- Purpose: bearing for one end of the barrel on which a pool vacuum's neck swings through 61°, by hand.
- Datum: the barrel's axis, with y measured outward from the neck's middle.
- Barrel: 18 mm radius, ending at y = 50.5. Its surface is free from y = 40.6 outward.
- Head below: a round recess of 20.6 mm radius, open at the bottom, from y = 40.6 to 53.3. From y = 53.7 outward lies a flat deck 11.5 mm below the axis, 2.8 mm thick, with a 3.2 mm through hole at y = 59.5. A wheel housing begins at y = 65.8. Between y = 53.3 and 56, walls leave x = -11 to 7.5 free, with x forward.
- Loads: 50 N downward; 30 N upward when the head is pulled off the neck.
- The barrel must not leave sideways.
- Pool water, sand and sun; no grease.
- 80,000 a year, one shape for both ends.

Motion is slow and the load small: 50 N on 36 × 9.5 mm is 0.15 MPa. Plain plastic on plastic is enough, so the cap is moulded in ASA, which stands the sun, and needs no bush.

It is a cup that slips 9.5 mm over the barrel with 0.2 to 0.35 mm of radial play, which lets fine sand wash through. Its 2.1 mm end wall keeps the barrel from leaving sideways. 

A stepped, round-topped foot stands on the deck and takes a thread-forming screw from below. A downward push tips it about the deck's inner edge and loads the screw with 50 × 8 / 5.8 = 69 N. The upward pull is worse, since the foot tips about its outer edge at y = 63.5. The screw then carries 30 × 17.8 / 4 = 133 N, so the pilot hole runs 7.7 mm deep. The foot is cored from inside the cup to keep its walls even.

The model, in CadQuery:

```python
"""Pivot cap. Bearing of one barrel end, on the pivot's axis; the left one, open toward -y."""

import math
import cadquery as cq

PIVOT_Z = 27.5
DRAFT = 1
SCREW_L = 9.5
PILOT_D = 2.3
BARREL_R = 18
BARREL_HALF = 50.5
HOOP_R = 20.3
HOOP_Y = (41, 53)
PIVOT_SCREW_Y = 59.5
PLATE_WALL = 2.8
DECK_Z = 16


def tan(degrees):
    return math.tan(math.radians(degrees))


def pilot(plane, at, depth):
    """The cored hole of a thread-forming screw."""
    return cq.Workplane(plane, origin=at).circle((PILOT_D + 0.1) / 2).extrude(depth, taper=0.7)


def journal(y0, y1, r):
    """A round-topped block, one step of the cap's foot; it stands on the deck."""
    foot = DECK_Z - PIVOT_Z
    q = r - (y1 - y0) * tan(DRAFT)
    return (
        cq.Workplane("ZX", origin=(0, y0, 0))
        .moveTo(0, r).threePointArc((r, 0), (0, -r)).lineTo(foot, -r).lineTo(foot, r).close()
        .workplane(offset=y1 - y0)
        .moveTo(0, q).threePointArc((q, 0), (0, -q)).lineTo(foot, -q).lineTo(foot, q).close()
        .loft(ruled=True)
    )


def pivot_pilot():
    return pilot("XY", (0, PIVOT_SCREW_Y, DECK_Z - PIVOT_Z), SCREW_L - PLATE_WALL + 1)


y0, y1 = HOOP_Y
cap = (
    cq.Workplane("XY")
    .polyline([
        (BARREL_R + 0.35, y0),
        (HOOP_R, y0),
        (HOOP_R - 0.17, y1 - 1),
        (HOOP_R - 1.1, y1),
        (0, y1),
        (0, BARREL_HALF + 0.4),
        (BARREL_R + 0.2, BARREL_HALF + 0.4),
    ])
    .close()
    .revolve(360, (0, 0, 0), (0, 1, 0))
    .union(journal(y1 - 0.5, 58, 6.3))
    .union(journal(57.5, 63.5, 4.8))
)
cap = cap.faces(">Y").edges("not <Z").chamfer(1.3)
cap = (
    cap
    .cut(cq.Workplane("ZX", origin=(0, BARREL_HALF, -3)).rect(12.6, 7.6).extrude(6, taper=DRAFT))
    .cut(cq.Workplane("ZX", origin=(0, BARREL_HALF, 0.2)).circle(5.2 / 2).extrude(11, taper=DRAFT))
    .cut(pivot_pilot())
)

result = cap
```
